A strapped-down battery must not slide on a small quadcopter's metal deck, nor rest on its screws. This part lies between the two. Datum: centre of the deck's top face; x across, y fore and aft; mm.

Requirements:
- Battery 17 wide and 58 long, centred at y 10, 42 g, with a soft wrapped cell pack
- Screw heads 3.5 across and 1.3 high, 18.03 out on each axis
- Strap slots with inner edges at x ±6, which must stay free
- Up to 12 N along the deck in a bump, with the strap tight
- Stays on the deck when the battery is changed
- 500 a year, for dry use

Grip and stand-off both come from one piece of rubber, laser-cut from self-adhesive sheet so that it stays on the deck.

At 2 mm thick it lifts the battery 0.7 mm above the 1.3 mm screw heads; a thinner 1 mm sheet would let the cells press on them. The battery's centre lies over the pad's rear edge and the strap squeezes the rubber, so that gap must be checked with the strap tight.

The width of 11 mm leaves 0.5 mm to each strap slot. The length of 20 mm stops 6 mm short of the fore and aft screw heads. Corners of 3 mm radius are less ready to peel than square ones. Whether friction alone holds 12 N depends on strap tension and needs a test.

The model, in build123d:

```python
"""Battery pad."""

from build123d import *

GRIP_W, GRIP_L, GRIP_T, GRIP_CORNER = 11, 20, 2, 3  # keeps the pack off the screw heads

with BuildPart() as pad:
    with BuildSketch():
        RectangleRounded(GRIP_W, GRIP_L, GRIP_CORNER)
    extrude(amount=GRIP_T)

result = pad.part
```
